Behind each charging contact of a battery vehicle, 30 A must pass from a copper plate, through an insulating board 8 mm thick that may measure up to 8.5 mm, to a cable lug on the other side. A brass M5 screw runs through plate, board and lug and clamps them with about 2 kN; the board's hole there is 9 mm. This part fills that hole round the screw. The joint must stay tight for years although the board creeps under pressure, and two per vehicle make 400 a year.

If the screw squeezed the board, the board would creep, the joint would loosen and then heat up. So a copper sleeve takes both the current and the clamping force, metal on metal from plate to lug.

It is 9 mm long. That is 0.5 mm more than the thickest board, so the board is never clamped here.

The bore of 5.5 mm clears the screw. The outside of 8.8 mm slips into the 9 mm hole. Its smallest section is at the chamfered end, 29 mm²: 30 A makes 1 A/mm² there, and 2 kN makes 69 MPa, which copper bar bears.

It is turned and parted off from bar, and tinned so that both end faces keep a low resistance. A 0.3 mm chamfer on one end leads it into the hole.

The part in build123d (millimetres):

```python
"""Contact sleeve. It takes the current and the screw's clamping force through the board, from plate to lug."""

import math
from build123d import *

CLEARANCE = {3: 3.4, 4: 4.5, 5: 5.5, 6: 6.6, 8: 9, 10: 11}  # ISO 273 medium
SLEEVE_HOLE = 9
SLEEVE_PLAY = 0.2
INSULATOR_T = 8
SLEEVE_L = INSULATOR_T + 1  # it stands 0.5 proud of the thickest board


def chamfered(section):
    """The corners of a half section; (r, z, c) is a corner with a chamfer c."""
    out = []
    for k, (r, z, *c) in enumerate(section):
        for other in (section[k - 1], section[(k + 1) % len(section)]) if c else ():
            far = math.dist((r, z), other[:2])
            out.append((r + (other[0] - r) * c[0] / far, z + (other[1] - z) * c[0] / far))
        if not c:
            out.append((r, z))
    return out


def half(section):
    """A half section in the XZ plane, to revolve about Z."""
    with BuildSketch(Plane.XZ) as sketch:
        with BuildLine():
            Polyline(chamfered(section), close=True)
        make_face()
    return sketch.sketch


SLEEVE_SECTION = [(CLEARANCE[5] / 2, 0), ((SLEEVE_HOLE - SLEEVE_PLAY) / 2, 0, 0.3), ((SLEEVE_HOLE - SLEEVE_PLAY) / 2, SLEEVE_L), (CLEARANCE[5] / 2, SLEEVE_L)]

with BuildPart() as sleeve:
    revolve(half(SLEEVE_SECTION), Axis.Z)

result = sleeve.part
```
